Your part is the middle shaft of a two-stage right-angle gear unit. It takes 17.6 N m from a helical wheel and drives a hypoid ring gear at 29:6, both ways, in oil.

Let y run along the shaft from the plane through the output axis, which passes 8 mm off. The ring has 29 teeth between diameters of 57 and 78 mm. Its tooth tips lie 6.5 mm and its roots 9.5 mm from your axis, and its flanks will be cut to suit your teeth. Two taper roller bearings of 17 mm bore sit back to back, with the outer faces of their inner rings at y = 55 and 93.5. A spacer keeps them apart. The wheel, bore 16, with a 5 x 5 x 10 key, fills 93.5 to 105.5, and an M15 x 1 lock nut, 5 mm wide, clamps the row. Nothing may pass y = 112. Yearly need: 3,000.

Teeth and shaft are one piece of 16MnCr5, since six teeth leave no room for a bore. It is turned, hobbed as a cylinder, case-hardened and polished, and the seats are ground.

Normal module 1.75 with a 40 degree helix gives a pitch diameter of 13.7 mm, against 10.5 mm for straight teeth. The tips are cut to 18.2 mm, which leaves 0.4 mm to the ring's roots. The teeth run from y = 25.5 to 38.3 and cover nearly the ring's whole face.

Behind them the neck is 11.2 mm. Torsion there is 16 x 17,600 / (π x 11.2³) = 64 MPa, but bending is the greater part. The teeth push with 17,600 / 6.85 = 2,570 N across the shaft, 1,220 N away from the ring and 2,160 N along the shaft, about 7.5 mm ahead of the neck. In the worse direction that makes 31 N m, or 32 x 31,000 / (π x 11.2³) = 225 MPa. The peak lies 3 mm further back, where the moment has grown to 38.6 N m and the neck only to 11.6 mm: 32 x 38,600 / (π x 11.6³) = 252 MPa. With 20 MPa from the pull along the shaft and 57 MPa of torsion there, it comes to √(272² + 3 x 57²), some 290 MPa, just under half of the core's yield of about 600 MPa. The bending reverses at each turn, so a 2 mm radius joins the neck to the teeth. One long arc then rises to the 21 mm collar, under the hob's path. The collar stops the first bearing. At its corner with the seat the bending moment is 71 N m, over twice the neck's, and makes 32 x 71,000 / (π x 17³) = 147 MPa. A sharp corner could start a crack there, so it has a 0.6 mm radius, which the bearing's own 1 mm corner clears. Seats of 17.015 and 16.02 mm and the M15 thread step down, so each part passes the next seat. The keyway ends only 0.3 mm short of the thread's relief. That lip and the fine thread would harden right through and chip, so the shaft is masked from carburising from y = 103 to its end, inside the keyway too, and stays tough there.

The model, in CadQuery:

```python
"""Pinion shaft, along z; z = 0 is the front end of the teeth, at the brief's y = 25.5."""

import math
import cadquery as cq

LEAD_IN = 0.5
SEAT = 0.015
WHEEL_PRESS = 0.02
PINION_BEARING, FRONT_CONE_Y, REAR_CONE_Y = (17, 40, 13.25), 55, 93.5  # two 30203 back to back; the stations are the cones' backs
PINION_NUT = (15, 25, 5)
PRESSURE_ANGLE = 20
WHEEL_W = 12
WHEEL_BORE = 16
HYPOID_MODULE = 1.75
HYPOID_TEETH = 6
HYPOID_HELIX = -40
HYPOID_SHIFT = 0.6
HYPOID_TIP_D, HYPOID_Y, HOB_END_Y = 18.2, (25.5, 38.3), 39.7
NECK_D, NECK_FILLET, PINION_COLLAR_D, PINION_COLLAR_W = 11.2, 2, 21, 0.5  # from the fillet one arc rises to the collar, under the hob's path
SEAT_FILLET = 0.6  # between the collar and the bearing's seat; it clears the bearing's 1 mm corner
PINION_RELIEF, PINION_END_Y = (13.4, 1.5), 111.5  # masked from carburising from y = 103 to the end
WHEEL_KEY = (5, 5, 10, 3, 2.3)


def polar(radius, angle):
    return radius * math.cos(math.radians(angle)), radius * math.sin(math.radians(angle))


def contour(start, *steps, datum=0):
    """Corners (radius, z) of a turned surface. A step is its diameter, its end, and the chamfers at its start and end (negative in a bore)."""
    points = []
    for d, end, first, last in steps:
        points += [(d / 2 - first, start), (d / 2, start + abs(first))] if first else [(d / 2, start)]
        points += [(d / 2, end - abs(last)), (d / 2 - last, end)] if last else [(d / 2, end)]
        start = end
    return list(dict.fromkeys((round(r, 9), round(z - datum, 9)) for r, z in points))


def ring(bore, outside, width, z=0):
    return cq.Workplane("XY", origin=(0, 0, z)).circle(outside / 2).circle(bore / 2).extrude(width)


def keyseat(key, shaft_d, z):
    """The closed keyway in a shaft, on +x."""
    return cq.Workplane("YZ", origin=(shaft_d / 2 - key[3], 0, z)).slot2D(key[2], key[0], 90).extrude(key[1])


class Helical:
    """Involute teeth of a hobbed gear, with the root below the base circle; a positive helix is right-handed."""

    def __init__(self, module, teeth, helix, shift, backlash):
        self.module, self.teeth, self.helix, self.shift, self.backlash = module, teeth, helix, shift, backlash
        self.pitch_r = module * teeth / 2 / math.cos(math.radians(helix))
        self.tip_r, self.root_r = self.pitch_r + module * (1 + shift), self.pitch_r + module * (shift - 1.25)
        self.pressure = math.atan(math.tan(math.radians(PRESSURE_ANGLE)) / math.cos(math.radians(helix)))
        self.base_r = self.pitch_r * math.cos(self.pressure)
        self.twist = math.tan(math.radians(helix)) / self.pitch_r  # radians a millimetre

    def half_tooth(self, r):
        """Half the angle that a tooth fills at a radius, in radians."""
        roll = math.acos(min(self.base_r / r, 1))
        at_pitch = (math.pi / 2 + 2 * self.shift * math.tan(math.radians(PRESSURE_ANGLE))) / self.teeth - self.backlash / 2 / self.pitch_r
        return at_pitch + math.tan(self.pressure) - self.pressure - math.tan(roll) + roll

    def solid(self, width):
        """The toothed cylinder up from z = 0, with a tooth on +x at half its width."""
        radii = [self.base_r + (self.tip_r - self.base_r) * share for share in (0, 0.1, 0.3, 0.6, 1)]
        pitch = 2 * math.pi / self.teeth

        def at(k, r, side, more=0):
            middle = k * pitch - self.twist * width / 2
            return polar(r, math.degrees(middle + side * self.half_tooth(r) + more))

        profile = cq.Workplane("XY").moveTo(*at(0, self.root_r, -1))
        for k in range(self.teeth):
            profile = (
                profile.lineTo(*at(k, self.base_r, -1))
                .spline([at(k, r, -1) for r in radii[1:]], includeCurrent=True)
                .threePointArc(at(k, self.tip_r, 0), at(k, self.tip_r, 1))
                .spline([at(k, r, 1) for r in radii[-2::-1]], includeCurrent=True)
                .lineTo(*at(k, self.root_r, 1))
                .threePointArc(at(k, self.root_r, 0, pitch / 2), at(k, self.root_r, -1, pitch))
            )
        return profile.close().twistExtrude(width, math.degrees(self.twist * width))


HYPOID_PINION = Helical(HYPOID_MODULE, HYPOID_TEETH, HYPOID_HELIX, HYPOID_SHIFT, 0)
PINION_NUT_Y = REAR_CONE_Y + WHEEL_W
NECK_AT, COLLAR_AT = HYPOID_Y[1] + NECK_FILLET - HYPOID_Y[0], FRONT_CONE_Y - PINION_COLLAR_W - HYPOID_Y[0]
NECK_ARC = ((COLLAR_AT - NECK_AT) ** 2 + ((PINION_COLLAR_D - NECK_D) / 2) ** 2) / (PINION_COLLAR_D - NECK_D)
PINION_HEAD = contour(HYPOID_Y[0], (HYPOID_TIP_D, HYPOID_Y[1], LEAD_IN, 0), datum=HYPOID_Y[0])
CONE_SEAT_D, WHEEL_SEAT_D = PINION_BEARING[0] + SEAT, WHEEL_BORE + WHEEL_PRESS
PINION_SHAFT_OUTSIDE = contour(FRONT_CONE_Y - PINION_COLLAR_W, (PINION_COLLAR_D, FRONT_CONE_Y, 0, 0), (CONE_SEAT_D, REAR_CONE_Y - 0.5, 0, (CONE_SEAT_D - WHEEL_SEAT_D) / 2),
                               (WHEEL_SEAT_D, PINION_NUT_Y - PINION_RELIEF[1], 0, 0.2), (PINION_NUT[0], PINION_END_Y, 0, 0.7), datum=HYPOID_Y[0])
PINION_SHAFT_GROOVES = [(*PINION_RELIEF, PINION_NUT_Y - PINION_RELIEF[1] - HYPOID_Y[0])]  # diameter, width, z
WHEEL_KEY_AT = REAR_CONE_Y + 0.2 + WHEEL_KEY[2] / 2 - HYPOID_Y[0]

hobbed, neck = HOB_END_Y - HYPOID_Y[0], (NECK_D / 2, NECK_AT)
length, behind_teeth = PINION_END_Y - HYPOID_Y[0], (NECK_D / 2 + NECK_FILLET, NECK_AT - NECK_FILLET)
gaps = cq.Workplane("XY").circle(PINION_COLLAR_D / 2).extrude(hobbed).cut(HYPOID_PINION.solid(hobbed))
shaft = (
    cq.Workplane("XZ")
    .moveTo(*behind_teeth)
    .radiusArc(neck, NECK_FILLET)
    .radiusArc(PINION_SHAFT_OUTSIDE[0], NECK_ARC)
    .polyline([*PINION_SHAFT_OUTSIDE[1:], (0, length), (0, 0), *PINION_HEAD], includeCurrent=True)
    .close()
    .revolve(360, (0, 0, 0), (0, 1, 0))
)
shaft = (
    shaft.edges("%CIRCLE")
    .filter(lambda e: abs(e.radius() - CONE_SEAT_D / 2) < 1e-3 and abs(e.Center().z - (FRONT_CONE_Y - HYPOID_Y[0])) < 1e-3)
    .fillet(SEAT_FILLET)
)
shaft = shaft.cut(gaps)
for d, wide, z in PINION_SHAFT_GROOVES:
    shaft = shaft.cut(ring(d, PINION_COLLAR_D, wide, z))
shaft = shaft.cut(keyseat(WHEEL_KEY, WHEEL_BORE, WHEEL_KEY_AT))

result = shaft
```
